- Moving rear edge of a drone's left wing, for roll control; it swings 20° each way.
- Datum: hinge axis at the inner end. Distances outward and aft, in mm.
- Bay in the wing: 380 long, with a round hollow of 7.9 radius at the inner end and 7.1 at the outer.
- Wing trailing edge: 48 aft, 1.2 thick; 3.9 below the hinge axis at the inner end and 3.5 at the outer.
- Hinge: a 3 mm carbon rod along the full length. The wing holds it in two lugs, 8 wide and 7 in diameter, at 109 and 269 outward.
- Control horn: a 2.5 mm plate bonded in from below at 63 outward, its root from 4 to 17 aft. The pushrod acts 22 below the axis.
- A stalled servo pushes with 28 N, which is 0.62 N m about the hinge. Air load at 25 m/s is about 6 N.
- It should be light, as it has no balance weight. 3 a year.

Mass behind the hinge invites flutter, so the aileron is a hollow shell of sintered PA12 with a 0.8 mm skin. Its round nose is centred on the hinge and leaves a 0.6 mm gap at any angle. Two flat flanks run to the trailing edge.

Solid material is kept to the nose, where the forces enter. Short ribs stand at both ends and around each lug, with 2 mm cheeks that bear on the rod. Each notch is 9.2 mm wide, which leaves 0.6 mm beside the lug.

Under the horn a 6.5 mm wide rib reaches 19 mm aft of the hinge. Its slot gives the horn a long bonded root against the 0.62 N m.

Behind these ribs the shell is open from end to end, so powder can be blown out. It is printed standing, with the hinge bore upright, and then drilled to 3.1 mm because a sintered bore is rough.

CAD program (FreeCAD, mm):

```python
"""Left aileron, in the aircraft's frame: x outward, y aft, z up. The brief's datum, the hinge axis at the inner end, lies at (501, 224, 10.8)."""

import math
import FreeCAD as App
import Part
from FreeCAD import Vector

SKIN = 0.8  # flying surfaces
EDGE = 1.2  # thickness of trailing edges
FIT = 0.3  # play of tubes and spigots in their seats
GAP = 0.6  # round a control surface
LEAD_IN = 0.4
WING = [(125, -26, -9, 272, -3, 42, 11), (880, 71, 13, 272, 17, 24, 7)]
RIB = 1.5  # closed ends
HINGE_D = 3
HINGE_BORE = 3.1  # drilled through after printing
HINGE_Y, START, END = 224, 501, 879
KNUCKLES, LINK = (610, 770), 565
KNUCKLE_W, KNUCKLE_D = 8, 7
NOSE_RIB = 6.5  # the ribs of a control surface end so far behind its hinge
HORN_T = 2.5
HORN_ROOT = (4, 17)
LEFT, AFT = Vector(1, 0, 0), Vector(0, 1, 0)


def brick(x0, x1, y0, y1, z0, z1):
    return Part.makeBox(x1 - x0, y1 - y0, z1 - z0, Vector(x0, y0, z0))


def bore(mouth, floor, d):
    """A hole with a lead-in at its mouth."""
    length = (floor - mouth).Length
    way = (floor - mouth).normalize()
    peg = Part.makeCylinder(d / 2, length, mouth, way)
    return peg.fuse(Part.makeCone(d / 2 + LEAD_IN + 0.1, d / 2 - 0.1, LEAD_IN + 0.2, mouth - way * 0.1, way))


def station(surface, s):
    """The row of a straight-tapered surface at s."""
    a, b = surface
    return tuple(p + (q - p) * (s - a[0]) / (b[0] - a[0]) for p, q in zip(a, b))


def contour(row, u, side):
    """The point at the share u of the chord: side 1 on top, -1 below, 0 on the camber line (NACA four-digit form)."""
    s, y0, z0, y1, z1, thick, camber = row
    half = 5 * thick * (0.2969 * u**0.5 - 0.126 * u - 0.3516 * u**2 + 0.2843 * u**3 - 0.1036 * u**4) + u * EDGE / 2
    bow = camber * (1 - ((u - 0.4) / (0.4 if u < 0.4 else 0.6)) ** 2)
    return Vector(s, y0 + (y1 - y0) * u, z0 + (z1 - z0) * u + bow + side * half)


def on_skin(surface, s, y, side):
    row = station(surface, s)
    return contour(row, (y - row[1]) / (row[3] - row[1]), side)


def hinge(s):
    """The point of the hinge line at s, and the radius of the control surface's nose there."""
    ends = [[on_skin(WING, e, HINGE_Y, side) for side in (1, -1)] for e in (START, END)]
    top, bottom = (a + (b - a) * ((s - START) / (END - START)) for a, b in zip(*ends))
    return (top + bottom) * 0.5, (top.z - bottom.z) / 2


def flap_body(s0, s1, wall=0):
    """A control surface: a round nose about the hinge and two flat flanks. With a wall, the room inside it."""
    outlines = []
    for s in (s0, s1):
        centre, r = hinge(s)
        chord = contour(station(WING, s), 1, 0) - centre
        length = chord.Length
        aft = chord * (1 / length)
        up, sine = LEFT.cross(aft), (r - EDGE / 2) / length
        tail, half = ((r - wall - 0.35) / sine, 0.35) if wall else (length, EDGE / 2)
        upper, lower = (centre + (aft * sine + up * (k * math.sqrt(1 - sine**2))) * (r - wall) for k in (1, -1))
        corners = [lower, centre + aft * tail - up * half, centre + aft * tail + up * half, upper]
        nose = Part.Arc(upper, centre - aft * (r - wall), lower).toShape()
        outlines.append(Part.Wire([nose] + Part.makePolygon(corners).Edges))
    return Part.makeLoft(outlines, True, True)


def hinge_bearings():
    """From and to, the cheeks on both sides of each knuckle, in which a control surface bears on its rod."""
    notch = KNUCKLE_W / 2 + GAP
    return [cheek for s in KNUCKLES for cheek in ((s - notch - 2, s - notch), (s + notch, s + notch + 2))]


def horn_slot():
    axis, pivot = (hinge(END)[0] - hinge(START)[0]).normalize(), hinge(LINK)[0]
    out = AFT.cross(axis)
    slot = brick(HORN_ROOT[0] - 0.1, HORN_ROOT[1] + 0.1, -HORN_T / 2 - 0.2, HORN_T / 2 + 0.2, -2, 20)
    slot.Placement = App.Placement(pivot - axis * (HORN_T / 2), App.Rotation(AFT, axis, out, "ZXY"))
    return slot


def make_left_aileron():
    """A shell that is open from end to end behind its hinge, so that the powder is blown out. Ribs fill its nose at its ends, at its knuckles and under its horn."""
    cheeks, middle, half = hinge_bearings(), LINK - HORN_T / 2, HORN_T / 2 + 2
    ribs = [(START - 2, START + RIB, NOSE_RIB), (END - RIB, END + 2, NOSE_RIB)]
    ribs += [(a[0], b[1], NOSE_RIB) for a, b in zip(cheeks[::2], cheeks[1::2])]
    ribs += [(middle - half, middle + half, HORN_ROOT[1] + 2)]
    passed = [(END - RIB, END), (middle - half, middle + half), (START, START + RIB)]

    room = flap_body(START - 1, END + 1, SKIN)
    room = room.cut([brick(a, b, HINGE_Y - 20, HINGE_Y + aft, -60, 60) for a, b, aft in ribs])
    surface = flap_body(START, END).cut(room)
    for s in KNUCKLES:
        surface = surface.cut(brick(s - KNUCKLE_W / 2 - GAP, s + KNUCKLE_W / 2 + GAP, HINGE_Y - 20, HINGE_Y + KNUCKLE_D / 2 + 1.5, -60, 60))
    for a, b in cheeks:
        surface = surface.cut(bore(hinge(b)[0], hinge(a - 0.5)[0], HINGE_BORE))
    for a, b in passed:
        surface = surface.cut(bore(hinge(b)[0], hinge(a - 0.5)[0], HINGE_D + FIT))
    return surface.cut(horn_slot())


result = make_left_aileron()
Part.show(result)
```
